We need the piece that holds a small motor's wound stator on its circuit board. Take the board's top face as zero.

An 11.96 mm spindle pilot comes up through the middle and centres the piece; it is full size to 0.8 mm. Four M1.6 screws come up through the board at 0°, 100°, 180° and 270° on a 10.6 mm radius, reaching 2.8 mm.

The lamination stack sits from 2.95 to 7.15 mm. Its bore is 24.6 mm with a flat 11.8 mm from the axis, facing 35°. A plastic ring of nearly the same bore rests below it, its underside at 0.9 mm.

Inside, a rotor sleeve 17.2 mm across turns down to 1.5 mm, and a 15 mm bearing ring down to 1.2 mm. Screw heads sweep overhead at 8.0 mm. Keep within 29 mm across.

It passes 0.04 N m and about 3 W of winding heat. Low mass counts. 10,000 a year.

Heat and mass both point to aluminium, and 6061-T6 turns and taps well. Pilot bore and stator seat are cut in one chucking, so the air gap follows the spindle.

It is a cup with a thin floor. The 0.9 mm floor has the 12 mm pilot bore and stays 0.3 mm under the bearing. A 27 mm shoulder of the same height carries the plastic ring. Above it the 24.5 mm seat leaves 0.05 mm of glue all round, and a milled flat matches the stack's, so the teeth can sit only one way. Torque at the seat is just 0.04/0.01225 = 3.3 N.

The inside is bored to 18 mm, 0.4 mm clear of the sleeve. That leaves a 3.25 mm wall, with 0.8 mm on each side of an M1.6 thread. The screws engage over 2.8 mm, seven full turns. Threads stop at 4 mm and open into a 1.7 mm relief. The top ends at 7.45 mm, 0.55 mm under the passing screw heads.

CAD program (CadQuery, mm):

```python
"""Stator carrier."""

import math
import cadquery as cq

HEIGHT = 18.5
EDGE = 0.2  # broken edges
LEAD_IN = 0.3
MOUNT_SQUARE = 15
HOLE_R = MOUNT_SQUARE / math.sqrt(2)
SCREW_D = 1.6
SCREW_ANGLES = (0, 100, 180, 270)
BOARD_Z, BOARD_T = 3.8, 1
BOARD_TOP = BOARD_Z + BOARD_T
FLANGE_D = 27
PILOT_D = 12
HUB_T = 3.4
HUB_Z = HEIGHT - HUB_T
CUP_H = 8.3
CUP_Z = HUB_Z - CUP_H
BOND = 0.05  # glue line
CODE_T = 0.2
CODE_RECESS = 0.3
CODE_Z = CUP_Z + CODE_RECESS - CODE_T
MAGNET_H = 5.4
MAGNET_Z = CODE_Z + CODE_T + BOND
STATOR_TURN = -10
STATOR_BORE_D, FLAT_R, FLAT_ANGLE = 24.6, 11.8, 45  # the flat carries the torque
SHEET_T, SHEETS = 0.35, 12
STACK_H = SHEETS * SHEET_T
STACK_Z = MAGNET_Z + (MAGNET_H - STACK_H) / 2
CARRIER_BORE_D, CARRIER_WEB, CARRIER_SHOULDER = 18, 0.9, 0.9
CARRIER_H = STACK_Z - BOARD_TOP + STACK_H + LEAD_IN
CARRIER_THREAD_L, CARRIER_RELIEF_D = 4, 1.7


def polar(r, angle, z=0):
    return r * math.cos(math.radians(angle)), r * math.sin(math.radians(angle)), z


def pattern(angles, r=HOLE_R):
    return [polar(r, angle) for angle in angles]


seat_d, flat_angle = STATOR_BORE_D - 2 * BOND, FLAT_ANGLE + STATOR_TURN
carrier = (
    cq.Workplane("XY")
    .circle(FLANGE_D / 2)
    .extrude(CARRIER_SHOULDER)
    .faces("<Z")
    .edges()
    .chamfer(EDGE)
    .faces(">Z")
    .workplane()
    .circle(seat_d / 2)
    .extrude(CARRIER_H - CARRIER_SHOULDER)
    .faces(">Z")
    .workplane()
    .cboreHole(PILOT_D, CARRIER_BORE_D, CARRIER_H - CARRIER_WEB)
)
carrier = carrier.faces(">Z").edges().chamfer(LEAD_IN)
carrier = carrier.faces("<Z").edges(cq.selectors.RadiusNthSelector(0)).chamfer(LEAD_IN)

flat = cq.Workplane(
    cq.Plane(
        origin=polar(FLAT_R - BOND, flat_angle, CARRIER_SHOULDER),
        xDir=polar(1, flat_angle - 90),
        normal=(0, 0, 1),
    )
).box(seat_d, seat_d, CARRIER_H, centered=(True, False, False))

result = (
    carrier.cut(flat)
    .faces(">Z")
    .workplane(origin=(0, 0, CARRIER_H))
    .pushPoints(pattern(SCREW_ANGLES))
    .cboreHole(SCREW_D, CARRIER_RELIEF_D, CARRIER_H - CARRIER_THREAD_L)
)
```
